Left half of a survey drone's wing; 2,000 a year, as light as possible.

Datum: root leading edge; x out, y aft, z up from the flat underside, mm.

- Aerodynamic outline: chord 250 at the root, 216 at x 810, tip at 940; thickness 25 to 21.
- Carbon tubes at y 70, z 12.7: 12 across to x 470, 9.9 to x 800.
- Root pin: 6 across, 50 deep, y 150, z 10.
- Flap x 110–400, aileron 540–804; hinge line 46 ahead of the trailing edge, z 6. Hinge shanks, 2.4 across, at x 130, 250, 375, 565, 680, 785.
- Servos 23 x 12 x 24, lying flat, shafts at (172, 125) and (617, 104), z 6.
- Socket 8 x 17 at (16, 88).
- Airspeed sensor 20 x 17 at (293, 45); probe 7 across at x 262, z 7.5.
- Band guards 44 x 12 x 1.5 at x 59: one on the nose, two over and under the trailing edge, which stops at y 226 there for the propeller.
- Flush 2 mm sheets close the underside.
- Motor housing: 64 wide, from y 176.
- Lift: 55 N at x 400.

Foam pressed in a two-part mould gives the outer shape and every seat together. At 0.15 g/cm³ a solid panel would weigh almost half a kilogram, so I core it from below and leave a 3.3 mm top skin.

The 4 mm ribs stand at the hinges, where the loads enter, and near the root and the end of the main tube. Webs 5 mm thick run on both sides of the tubes as far as the aileron's first hinge and give the closing sheets something to glue to, which makes a closed torsion box. Notches 3 mm wide in the webs let trapped air out along the tube's groove.

All grooves, pockets and lead ways open downward, so the mould needs no slides for them. The root pin's hole, the hinge holes and the probe's hole run sideways and are drilled in a jig afterwards.

The socket bottoms in a solid boss, because it is pushed upward when plugged. Trailing edges are 3.2 mm, the thinnest that our moulds fill. A notch 33.5 mm to the side of the centre clears the motor housing.

The model, in CadQuery:

```python
"""Left wing."""

import math
import cadquery as cq

PLAY = 0.2  # in moulded pockets
EDGE = 3.2  # trailing edges: the thinnest wall that the foam fills
WING_ROOT = (0, 0, 250, 25, 0)
WING_BREAK = (810, 8, 224, 21, 0)
WING_TIP = [WING_BREAK, (842, 33, 225, 17, 2), (875, 62, 227, 13.5, 8), (908, 92, 230, 10.5, 17), (940, 122, 234, 8, 29)]
NOSE_HEIGHT = 0.28  # of the thickness; the section is flat-bottomed
FOIL_ENTRY = [(0.056, 0), (0.026, 0.035), (0.007, 0.14), (0, NOSE_HEIGHT)]
FOIL_TOP = [(0.012, 0.5), (0.04, 0.66), (0.1, 0.83), (0.2, 0.96), (0.31, 1), (0.45, 0.96), (0.6, 0.83), (0.8, 0.53)]
SURFACE_CHORD, HINGE_Z = 46, 6
FLAP, FLAP_HORN, FLAP_HINGES = (110, 400), 177, (130, 250, 375)
AILERON, AILERON_HORN, AILERON_HINGES = (540, 804), 623, (565, 680, 785)
PROP_NOTCH = (226, 72, 98)  # y, straight to x, meets the trailing edge at x
HUMP_NOTCH = (33.5, 174, 20)  # half width, front, corner radius
HUMP_BLEND = [(132, 3, 15, 21.5, 18), (148, 14, 11, 25, 17), (164, 22, 8, 28.5, 15), (184, 27, 6, 31, 13)]
TOP_SKIN, SKIN, SKIN_LAND = 3.3, 2, 3.5
SKIN_X, SKIN_FRONT, SKIN_BACK = (4, 803), 15, 5.5  # SKIN_FRONT behind the leading edge, SKIN_BACK ahead of the hinges
SKIN_CORNER, SKIN_TAB = (44, 164), (6, 22)  # SKIN_TAB: between flap and aileron, its distance from them and behind the hinges
WING_RIB, WING_RIBS = 4, (58, *FLAP_HINGES, 470, *AILERON_HINGES)
COVER_Y, COVER_END = (61.5, 101), AILERON_HINGES[0]
WEB = 5  # a shear web stands under each seam of the spar cover; skin and cover are both glued to it
BREATHER, BREATHER_X = 3, 10  # notches in the webs air the bays: their width and depth, and how far inboard of each rib
SPAR_D, SPAR_LENGTH, SPAR_Y, SPAR_Z = 12, 470, 70, 12.7
JOINER_D = 10
JOINER_PLAY = 0.1
OUTER_LENGTH = 380
OUTER_LAP = 50
PIN_HOLE = 6.1
PIN_DEPTH = 52
PIN_Y = 150
PIN_Z = 10
LEAD_Y, FLAP_LEAD_Y, LEAD_WAY = 83, 92, 7  # the extension leads lie under the spar cover
WING_SOCKET = (8, 17)
WING_SOCKET_AT = (16, 88)
WING_SOCKET_Z = (-6, 9)
SOCKET_BOSS, SOCKET_FLANGE = 26, (2, 1)
SENSOR_BAY, SENSOR_AT, SENSOR_LEAD_X = (251, 22, 319, 58), (293, 45, 12), 311
SENSOR = (20, 17)
PITOT_AT = (262, 7.5)
PITOT_Y = (-75, 24, 30)
PITOT_HOLE = 7
GUARD_X, GUARD, NOSE_GUARD_AT = 59, (44, 12, 1.5), 0.105  # edge protectors under the bands; the front one's place along the section
HINGE_GAP = 0.5
HINGE_D, HINGE_NOTCH, HINGE_DEPTH, HINGE_MOUTH = 2.5, (5, 3.5), 11, 3.5
HORN_R = 18
ARM_R = 12
JOG = 6
LONG_ROD, SHORT_ROD = 80, 70  # from the arm's hole to the horn's
SERVO_W, SERVO_Y, SERVO_Z, SERVO_LUG, SERVO_LUG_Z = 12, (-17, 6), (-29.5, -5.5), 4.5, (-13, -11)
LEAD_SOCKET = (3.8, 10, 17)
LEAD_PLUG_AT = (-8.1, -8, -23)
LEAD_TURN = (-22, 10.5)
PLUG_ROOM = (-25, 13, 5.3)
SWEEP = math.degrees(math.atan((WING_ROOT[2] - WING_BREAK[2]) / WING_BREAK[0]))
OUTER_D, OUTER_X = JOINER_D - JOINER_PLAY, SPAR_LENGTH - OUTER_LAP


def brick(x0, x1, y0, y1, z0, z1):
    return cq.Workplane(origin=(x0, y0, z0)).box(x1 - x0, y1 - y0, z1 - z0, centered=False)


def oval(y, half, z0, z1, mid):
    """A section of the blend that rises to the motor housing."""
    points = []
    for k in range(16):
        c, s = -math.cos(k * math.pi / 8), math.sin(k * math.pi / 8)
        points.append(cq.Vector(half * c, y, mid + s * (z1 - mid if s > 0 else mid - z0)))
    return cq.Wire.assembleEdges([cq.Edge.makeSpline(points, periodic=True, parameters=list(range(17)))])


def wing_row(x):
    return tuple(a + (b - a) * x / WING_BREAK[0] for a, b in zip(WING_ROOT, WING_BREAK))


def hinge_y(x):
    return wing_row(x)[2] - SURFACE_CHORD


def foil_curve(x, lead, trail, thick, rise):
    shape = [*FOIL_ENTRY, *FOIL_TOP, (1, EDGE / thick)]
    knots = [*FOIL_ENTRY, *FOIL_TOP, (1, 0.12)]
    run = [0]
    for a, b in zip(knots, knots[1:]):
        run.append(run[-1] + math.hypot(b[0] - a[0], (b[1] - a[1]) / 10))
    return cq.Edge.makeSpline([cq.Vector(x, lead + f * (trail - lead), rise + h * thick) for f, h in shape], parameters=run)


def foil(*row):
    curve, corner = foil_curve(*row), cq.Vector(row[0], row[2], row[4])
    return cq.Wire.assembleEdges([
        curve,
        cq.Edge.makeLine(curve.positionAt(1), corner),
        cq.Edge.makeLine(corner, curve.positionAt(0)),
    ])


def wing_top(x, y):
    """Height of the wing's upper face."""
    curve, low, high = foil_curve(*wing_row(x)), 0.12, 1
    for _ in range(24):
        middle = (low + high) / 2
        low, high = (middle, high) if curve.positionAt(middle).y < y else (low, middle)
    return curve.positionAt(low).z


class Link:
    def __init__(self, horn, hinges, rod, arm):
        self.frame = cq.Location((horn, hinge_y(horn), HINGE_Z), (0, 0, 1), -SWEEP)
        self.rod = rod
        self.arm = arm
        self.hinges = [x - horn for x in hinges]


AILERON_LINK = Link(AILERON_HORN, AILERON_HINGES, LONG_ROD, 0)
FLAP_LINK = Link(FLAP_HORN, FLAP_HINGES, SHORT_ROD, 20)


def servo_place(link):
    """Where a linkage's servo lies; x points out of its pocket."""
    way = cq.Vector(0, math.sin(math.radians(link.arm)), -math.cos(math.radians(link.arm)))
    climb = -HORN_R - ARM_R * way.z
    eye = cq.Vector(-JOG / 2, -math.sqrt(link.rod ** 2 - climb ** 2), -HORN_R - climb)
    shaft = eye - way * ARM_R
    return link.frame * cq.Location(cq.Plane(origin=shaft.toTuple(), xDir=(0, 0, -1), normal=(1, 0, 0)))


def servo_window(lug):
    """A servo lying on its side, with room for its arm: (y, z) in the servo's frame."""
    (y0, y1), z0, (l0, l1), top = SERVO_Y, SERVO_Z[0] - PLAY, SERVO_LUG_Z, SERVO_Z[1] + PLAY
    y0, y1, l0, l1 = y0 - PLAY, y1 + PLAY, l0 - 0.6, l1 + 0.6
    return [(y0, z0), (y1, z0), (y1, l0), (y1 + lug, l0), (y1 + lug, l1), (y1, l1), (y1, top), (13, top), (13, 5),
            (-13, 5), (-13, top), (y0, top), (y0, l1), (y0 - lug, l1), (y0 - lug, l0), (y0, l0)]


def servo_pocket():
    """Opens toward the servo's +x."""
    return (
        cq.Workplane("YZ", origin=(-SERVO_W / 2, 0, 0))
        .polyline(servo_window(SERVO_LUG + PLAY)).close()
        .extrude(2 * SERVO_W)
    )


def plug_room(top, low=SERVO_Z[0] - PLAY):
    """The recess of a servo's plug and the bends of its leads, in the servo's frame."""
    x, _, z = LEAD_PLUG_AT
    return brick(x - LEAD_SOCKET[0] / 2, top, PLUG_ROOM[0], PLUG_ROOM[1], low, z + PLUG_ROOM[2])


def hinge_cuts():
    """The knuckle's notch and the leaf's hole, ahead of the hinge line."""
    width, depth = HINGE_NOTCH
    mouth = cq.Solid.makeCone(HINGE_MOUTH / 2, HINGE_D / 2, (HINGE_MOUTH - HINGE_D) / 2,
                              cq.Vector(0, -depth, 0), cq.Vector(0, -1, 0))  # lead-in
    return (
        cq.Workplane().box(width, 2 * depth, 40)
        .union(cq.Workplane("XZ").circle(HINGE_D / 2).extrude(depth + HINGE_DEPTH))
        .union(mouth)
    )


def skin_outline(margin):
    """The rebate of the lower skin, a margin smaller."""
    x0, x1 = SKIN_X[0] + margin, SKIN_X[1] - margin
    xc, yc = SKIN_CORNER[0] + margin, SKIN_CORNER[1] - margin
    xa, xf = AILERON[0] - SKIN_TAB[0] - margin, FLAP[1] + SKIN_TAB[0] + margin
    front, back, tab = SKIN_FRONT + margin, -SKIN_BACK - margin, SKIN_TAB[1] - margin
    rear = [(x, hinge_y(x) + y) for x, y in ((x1, back), (xa, back), (xa, tab), (xf, tab), (xf, back), (xc, back))]
    return [(x0, wing_row(x0)[1] + front), (x1, wing_row(x1)[1] + front), *rear, (xc, yc), (x0, yc)]


def sensor_bay(margin):
    """The room over its window in the skin, a margin smaller."""
    x0, y0, x1, y1 = SENSOR_BAY
    return (
        brick(x0 + margin, x1 - margin, y0 + margin, y1 - margin, 0, WING_ROOT[3])
        .edges("|Z").fillet(4 - margin)
    )


def guard_places():
    """The edge protectors lie sunk in the wing: on its nose, and over and under its trailing edge."""
    back, (_, width, thick) = PROP_NOTCH[0], GUARD
    z0, z1 = wing_top(GUARD_X, back - width), wing_top(GUARD_X, back)
    curve = foil_curve(*wing_row(GUARD_X))
    point, tangent = curve.positionAt(NOSE_GUARD_AT), curve.tangentAt(NOSE_GUARD_AT)
    nose = cq.Location((GUARD_X, point.y, point.z), (1, 0, 0), math.degrees(math.atan2(tangent.z, tangent.y)))
    return [nose * cq.Location((0, 0, -2 * thick / 3)),
            cq.Location((GUARD_X, back - width / 2, (z0 + z1) / 2 - 2 * thick / 3), (1, 0, 0), math.degrees(math.atan2(z1 - z0, width))),
            cq.Location((GUARD_X, back - width / 2, thick), (0, 1, 0), 180)]


def wing_room(panel):
    """The cored bays, round the ribs, webs, spar bed and bosses."""
    front, rear = (y - WEB / 2 for y in COVER_Y)
    height = WING_ROOT[3]
    bays = cq.Workplane().polyline(skin_outline(SKIN_LAND)).close().extrude(height).cut(sensor_bay(-WEB / 2))
    for x in WING_RIBS:
        bays = bays.cut(brick(x - WING_RIB / 2, x + WING_RIB / 2, 0, WING_ROOT[2], 0, height))
    for x in FLAP_HINGES + AILERON_HINGES:
        bays = bays.cut(brick(x - 5, x + 5, hinge_y(x) - 19, hinge_y(x), 0, height))
    bays = (
        bays
        .cut(brick(0, WING_RIBS[0], PIN_Y - 7, PIN_Y + 12, 0, height))
        .cut(brick(0, COVER_END, front, SPAR_Y, 0, height))
        .cut(brick(0, SKIN_X[1], SPAR_Y - OUTER_D / 2 - TOP_SKIN, SPAR_Y, 0, height))
        .cut(brick(0, COVER_END, rear, rear + WEB, 0, height))
        .cut(brick(0, SOCKET_BOSS, SPAR_Y, rear, 0, height))
        .union(sensor_bay(WEB / 2))
    )
    room = panel.translate((0, 0, -TOP_SKIN)).intersect(bays)
    for d, start, end in ((SPAR_D, 0, SPAR_LENGTH), (OUTER_D, SPAR_LENGTH, SKIN_X[1])):
        room = room.cut(brick(start, end, SPAR_Y - 1, SPAR_Y + d / 2 + 1.5, SPAR_Z + d / 2 - 1, height))
    x, y, z = SENSOR_AT
    room = room.cut(
        cq.Workplane(origin=(x, y + 1, z - 1))
        .box(SENSOR[0] + 7, SENSOR[1] + 9, height, centered=(True, True, False))
    )
    for link in (AILERON_LINK, FLAP_LINK):
        block = brick(-30, SERVO_W, PLUG_ROOM[0], PLUG_ROOM[1] + 3.5, SERVO_Z[0] - 4, 8.5)
        room = room.cut(block.val().moved(servo_place(link)))
    return room


def lead_corner(link):
    """Where a wing servo's extension lead turns inboard."""
    turn = servo_place(link) * cq.Location((LEAD_PLUG_AT[0], LEAD_TURN[0], LEAD_PLUG_AT[2]))
    x, _, z = turn.toTuple()[0]
    return x, FLAP_LEAD_Y if link.rod == SHORT_ROD else LEAD_Y, z


panel = cq.Workplane(obj=cq.Solid.makeLoft([foil(*wing_row(WING_BREAK[0] * k / 8)) for k in range(9)]))
hump = cq.Workplane(obj=cq.Solid.makeLoft([oval(*row) for row in HUMP_BLEND])).intersect(brick(0, 50, 100, 200, -10, 50))
wing = panel.union(cq.Solid.makeLoft([foil(*row) for row in WING_TIP])).union(hump)

# Cut-outs for the propeller, the motor hump and the control surfaces
back, straight, runout = PROP_NOTCH
half, front, radius = HUMP_NOTCH
runout_y = wing_row(runout)[2] + 3
wing = wing.cut(
    cq.Workplane(origin=(0, 0, -1))
    .moveTo(runout, runout_y)
    .lineTo(runout, 270)
    .lineTo(-1, 270)
    .lineTo(-1, back)
    .lineTo(straight, back)
    .tangentArcPoint((runout, runout_y), relative=False)
    .close()
    .extrude(40)
)
wing = wing.cut(brick(-half, half, front, 270, -1, 39).edges("|Z").fillet(radius))
for (x0, x1), horn in ((AILERON, AILERON_HORN), (FLAP, FLAP_HORN)):
    surface = brick(x0 - horn, x1 - horn, -HINGE_GAP, 2 * SURFACE_CHORD, -1, 39)
    wing = wing.cut(surface.val().moved(cq.Location((horn, hinge_y(horn), 0), (0, 0, 1), -SWEEP)))

# Bays, and the rebate of the skin that closes them
wing = wing.cut(wing_room(panel))
wing = wing.cut(cq.Workplane().polyline(skin_outline(0)).close().extrude(SKIN))

# The bays breathe through the spar's groove, which is open at the root
for x in WING_RIBS:
    x -= BREATHER_X
    wing = wing.cut(brick(x - BREATHER / 2, x + BREATHER / 2, COVER_Y[0] - WEB, COVER_Y[1] + WEB, 0, SKIN + BREATHER))

# Grooves of the spar and the outer spar
for d, end in ((SPAR_D, SPAR_LENGTH), (OUTER_D, OUTER_X + OUTER_LENGTH)):
    wing = wing.cut(
        cq.Workplane("YZ")
        .pushPoints([(SPAR_Y, SPAR_Z - SPAR_D)])
        .slot2D(2 * SPAR_D + d + 0.1, d + 0.1, 90)
        .extrude(end)
    )

# Servo pockets, the recesses of their plugs and the ways of their leads
half, low = LEAD_WAY / 2, SKIN + LEAD_WAY
for link, rib in ((AILERON_LINK, COVER_END), (FLAP_LINK, FLAP_HINGES[0])):
    servo, (x, y, z) = servo_place(link), lead_corner(link)
    wing = (
        wing
        .cut(servo_pocket().val().moved(servo))
        .cut(plug_room(SERVO_W).val().moved(servo))
        .cut(brick(rib - WING_RIB, x + PLUG_ROOM[2], LEAD_Y - half, y + half, 0, z + 2))
        .cut(brick(x - LEAD_WAY, x + PLUG_ROOM[2], y, y + 1.5 * LEAD_WAY, 0, z + 2))
        .cut(brick(WING_SOCKET_AT[0], rib - 2 * WING_RIB, LEAD_Y - half, y + half, 0, low))
    )
    for hinge in link.hinges:
        wing = wing.cut(hinge_cuts().val().moved(link.frame * cq.Location((hinge, 0, 0))))
wing = wing.cut(brick(SENSOR_LEAD_X - half, SENSOR_LEAD_X + half, SENSOR_BAY[3] - WEB, SPAR_Y, 0, SPAR_Z - SPAR_D / 2))

# The socket bottoms in a solid boss
socket = cq.Workplane(origin=(*WING_SOCKET_AT, 0))
wing = wing.cut(
    socket.box(WING_SOCKET[0] + PLAY, WING_SOCKET[1] + PLAY, WING_SOCKET_Z[1],
               centered=(True, True, False), combine=False)
)
wing = wing.cut(
    socket.box(WING_SOCKET[0] + 2 * SOCKET_FLANGE[0] + PLAY, WING_SOCKET[1] + PLAY, SKIN + SOCKET_FLANGE[1],
               centered=(True, True, False), combine=False)
)

# Flat seats of the edge protectors
for place, ahead in zip(guard_places(), (GUARD[1], PLAY, PLAY)):
    seat = brick(-GUARD[0] / 2 - PLAY, GUARD[0] / 2 + PLAY, -GUARD[1] / 2 - ahead, GUARD[1], 0, 5)
    wing = wing.cut(seat.val().moved(place))

wing = wing.cut(cq.Workplane("YZ").pushPoints([(PIN_Y, PIN_Z)]).circle(PIN_HOLE / 2).extrude(PIN_DEPTH))

# Squares a sensor to the wing; its lead leaves by a groove
x, y, z = SENSOR_AT
wing = wing.cut(
    cq.Workplane(origin=(x, y, z - 2))
    .box(SENSOR[0] + PLAY, SENSOR[1] + PLAY, 2, centered=(True, True, False))
)
wing = wing.cut(brick(x, x + SENSOR[0], y - LEAD_WAY, y, z - 2, z))

wing = wing.cut(
    cq.Workplane("XZ", origin=(PITOT_AT[0], 0, PITOT_AT[1])).circle(PITOT_HOLE / 2).extrude(-PITOT_Y[2])
)

result = wing
```
